A guitar neck bows forward under its strings. We want a tension member under the fingerboard that pulls it straight again, at up to 2,100 N.

Positions are from the fingerboard's nut end, depths from the neck's face. At 298 mm stands a steel cross dowel, 9.5 mm across, tapped M5 with the hole's axis 5.6 mm down. At 17 mm is the outer face of a bearing plate with a 5.3 mm hole, its axis 5.2 mm down. An M5 nut turns against that face and needs 8 mm of thread to start with; it may later draw the member 4.4 mm further. Both axes slope 3.5°, going deeper toward the middle of the neck.

The neck is about 17 mm deep at mid-length, and at least 3 mm of wood must remain below. Humidity changes with the weather. 300 a year.

A straight rod near the neck's own axis would only squeeze it. This one sags, so that tension tries to straighten it and lifts the middle of the neck. With 3.5° at each end, 2,100 N gives 2 × 2,100 × sin 3.5° ≈ 256 N of lift.

The sag is one arc of 2,000 mm radius. Its axis reaches 10.3 mm below the face, which leaves over 4 mm of wood under a 5 mm rod.

Both ends stay straight, 30 mm at the nut and 19 mm at the dowel, so the threads are never bent. The front thread is 20 mm long: fully drawn, nut and plate cover 15.4 mm of it. At the dowel 10 mm is enough, as the rod's tip stops 4 mm past its axis.

C45 steel carries the load easily, at about 150 MPa in the M5 thread. The rod is cut, threaded while straight, bowed, then zinc-plated against damp.

CAD program (CadQuery, mm):

```python
"""Truss rod.

The fingerboard's nut end lies at x = 637, the dowel toward -x, and z = 0 is the neck's face.
"""

from math import cos, radians, sin
import cadquery as cq

ROD_D = 5
ROD_X = 628
ROD_Z = -4.7
ROD_DIP = 3.5
ROD_R = 2000
ROD_LEAD = 30
ROD_TAIL = 19


def rod_line():
    """The truss rod's centre line in (x, z), from the adjusting end to the anchored one."""
    c, s = cos(radians(ROD_DIP)), sin(radians(ROD_DIP))
    x = ROD_X - ROD_LEAD * c
    z = ROD_Z - ROD_LEAD * s
    return (
        cq.Workplane("XZ")
        .moveTo(ROD_X, ROD_Z)
        .lineTo(x, z)
        .threePointArc((x - ROD_R * s, z - ROD_R * (1 - c)), (x - 2 * ROD_R * s, z))
        .line(-ROD_TAIL * c, ROD_TAIL * s)
        .wire()
    )


# z runs out of the rod's adjusting end
ROD = cq.Plane(
    origin=(ROD_X, 0, ROD_Z),
    xDir=(0, 1, 0),
    normal=(cos(radians(ROD_DIP)), 0, sin(radians(ROD_DIP))),
)

result = cq.Workplane(ROD).circle(ROD_D / 2).sweep(rod_line())
```
